The nose of our driverless carrier slopes back under the hull at 52 degrees from level. It is thin, sealed sheet, and stumps and branches must not reach it. Design the guard for it; we build 100 carriers a year.

Datum: the slope's top edge, at the vehicle's middle. The slope is 680 mm wide and 251 mm long. The slope has blind M5 threads, five at 55 mm down the slope (0, 70 and 140 mm to either side) and two at 193 mm down (140 mm to either side). Tow lugs leave 418 mm clear between them, and a shackle needs 30 mm beside each. Nothing may stand ahead of the upright plane through the top edge.

Creeping against a stump, the carrier can push with 4.9 kN. That may bend the guard, but a bent one must come off from outside with a hex key. It works in mud and rain.

A guard that may bend should be cheap to replace, so this is two pieces of S235 sheet, laser cut, welded together and powder coated: a flat one of 4 mm that covers the slope, and a strip of 2 mm, folded twice. Together they weigh 5.7 kg.

The strip stands off the flat sheet as a hollow nose with an upright face about 60 mm high, 26 mm behind the front plane. A weld along the outside of each of its two long edges holds it. A knock must fold this nose before it reaches the flat sheet, which lies roughly 28 mm behind the face at the top and 76 mm at the bottom.

The nose alone would not keep stumps off the whole slope: the top 73 mm, the lowest 77 mm and 177 mm at each side would stay bare. So the flat sheet under it is 670 mm wide and reaches from 8 to 248 mm down the slope. What stays bare is a rim of at most 8 mm, along the slope's stiff edges, and 7 mm round each tow lug for its weld. The lugs' holes are 32 mm out from the slope, so a shackle's eye up to 56 mm across turns clear of the sheet.

Eleven M5 × 10 screws hold the guard: seven in the slope's threads, and four outboard of the lugs. The hull's designer is asked for blind M5 threads for these four, 290 mm to either side, at 55 and 193 mm down the slope. Every screw goes 6 mm into the hull.

The flat sheet has no room to fold, so it must bear the push itself: borne by the slope's edges, it gives way at about 2π × 235 × 4² / 4 = 5.9 kN at one spot, against 4.9 kN; 2 mm would bear only 1.5 kN. Push the first one against a post, beside a lug, and look for dents in the slope behind it.

The seven 5.5 mm holes above and below the nose sit at least 18 mm from it, and its upper and lower faces lean away from them, so a key reaches every screw straight on. At 326 mm wide the strip leaves 46 mm beside each tow lug. The ends stay open, so mud can be washed out. The cut edges are brushed, because hands meet them.

The part in build123d (millimetres):

```python
"""Bumper: a folded nose, welded to a flat sheet."""

from functools import cache
from math import atan2, cos, degrees, radians, sin
from build123d import *

HULL_L = 1850
KNUCKLE_H, NOSE_ANGLE = 198, 52
SHEET_T = 2
EDGE_BREAK = 0.25  # cut edges that a hand meets are brushed off before they are coated
BUMPER_W, BUMPER_BACK = 326, 30
BUMPER_EDGES = (75, 173)  # down the slope: the nose's upper and lower edge
BUMPER_SCREWS = [(x, 55) for x in (-290, -140, -70, 0, 70, 140, 290)] + [(x, 193) for x in (-290, -140, 140, 290)]
FLAT_W, FLAT_T, FLAT_DOWN = 670, 4, (8, 248)  # the flat sheet; down the slope: top edge, lower edge

TOW_X, TOW_SLOT_W, TOW_SLOT_END = 214, 24, 79  # the slots leave 7 mm round the tow lugs for their welds
CLEARANCE = {3: 3.4, 4: 4.5, 5: 5.5, 6: 6.6, 8: 9, 10: 11, 12: 13.5, 16: 16.5, 22: 22.5}


def frame(origin, z, x=None):
    return Location(Plane(origin, x_dir=x, z_dir=z))


def polar(r, angle):
    return r * cos(radians(angle)), r * sin(radians(angle))


def outline(corners, plane=Plane.XY):
    """A sketch through corners (x, y) or (x, y, radius)."""
    with BuildSketch(plane) as sketch:
        Polygon(*[c[:2] for c in corners], align=None)
        for c in corners:
            if len(c) > 2 and c[2]:
                fillet(sketch.vertices().sort_by_distance((*c[:2], 0))[0], c[2])
    return sketch.sketch


def beside(points, distance):
    """The open line that runs at this distance to the left of points."""
    ways = [(Vector(b) - Vector(a)).normalized() for a, b in zip(points, points[1:])]
    lefts = [Vector(-w.Y, w.X) for w in ways]
    mitres = [lefts[0], *((a + b) / (1 + a.dot(b)) for a, b in zip(lefts, lefts[1:])), lefts[-1]]
    return [tuple(Vector(p) + m * distance)[:2] for p, m in zip(points, mitres)]


def turn_at(a, b, c):
    """Degrees by which the line a, b, c turns left at b."""
    u, v = Vector(b) - Vector(a), Vector(c) - Vector(b)
    return degrees(atan2(u.cross(v).Z, u.dot(v)))


def folded(points, t, plane, radius=0):
    """The section of a folded sheet that lies to the left of points; the inside radius is one thickness, unless it is given."""
    lefts, inside = [turn_at(*points[k:k + 3]) > 0 for k in range(len(points) - 2)], radius or t
    near = [(*p, r) for p, r in zip(points, [0, *(inside + t if left else inside for left in lefts), 0])]
    far = [(*p, r) for p, r in zip(beside(points, t), [0, *(inside if left else inside + t for left in lefts), 0])]
    return outline(near + far[::-1], plane)


def cut_edges(sheet, t):
    """The square edges along both skins of a sheet, without those of its round holes."""
    sides = {}
    for face in sheet.faces():
        for edge in face.edges():
            sides.setdefault(edge, []).append(face.normal_at(edge @ 0.5))
    return [edge for edge, normals in sides.items() if normals[0].dot(normals[-1]) < 0.5 and not edge.is_closed and abs(edge.length - t) > 0.001]


SLOPE = frame((0, -HULL_L / 2, KNUCKLE_H), (0, -sin(radians(NOSE_ANGLE)), -cos(radians(NOSE_ANGLE))), (1, 0, 0))


@cache
def make_bumper_nose():
    upper, lower = [polar(down, -NOSE_ANGLE) for down in BUMPER_EDGES]
    line = [lower, (BUMPER_BACK, lower[1]), (BUMPER_BACK, upper[1] - upper[0] + BUMPER_BACK), upper]
    with BuildPart() as part:
        extrude(folded(line, SHEET_T, Plane.YZ), amount=BUMPER_W / 2, both=True)
        chamfer(cut_edges(part, SHEET_T), EDGE_BREAK)
    return part.part


@cache
def make_flat_sheet():
    """Lies on the slope, with z outward; its slots for the tow lugs are open at the top."""
    top, bottom = FLAT_DOWN
    with BuildPart() as part:
        with BuildSketch():
            with Locations((0, -(top + bottom) / 2)):
                RectangleRounded(FLAT_W, bottom - top, 5)
            with Locations(*[(x, -top) for x in (-TOW_X, TOW_X)]):
                RectangleRounded(TOW_SLOT_W, 2 * (TOW_SLOT_END - top), 5, mode=Mode.SUBTRACT)
            with Locations(*[(x, -down) for x, down in BUMPER_SCREWS]):
                Circle(CLEARANCE[5] / 2, mode=Mode.SUBTRACT)
        extrude(amount=FLAT_T)
        chamfer(cut_edges(part, FLAT_T), EDGE_BREAK)
    return part.part


@cache
def make_bumper():
    """The nose's edges are drawn running into the flat sheet, where the welds make them one."""
    slope = Location(SLOPE.position).inverse() * SLOPE
    with BuildPart() as part:
        with Locations(slope):
            add(make_flat_sheet())
        with Locations(Pos((slope * Pos(0, 0, FLAT_T - SHEET_T)).position)):
            add(make_bumper_nose())
    return part.part


result = make_bumper()
```
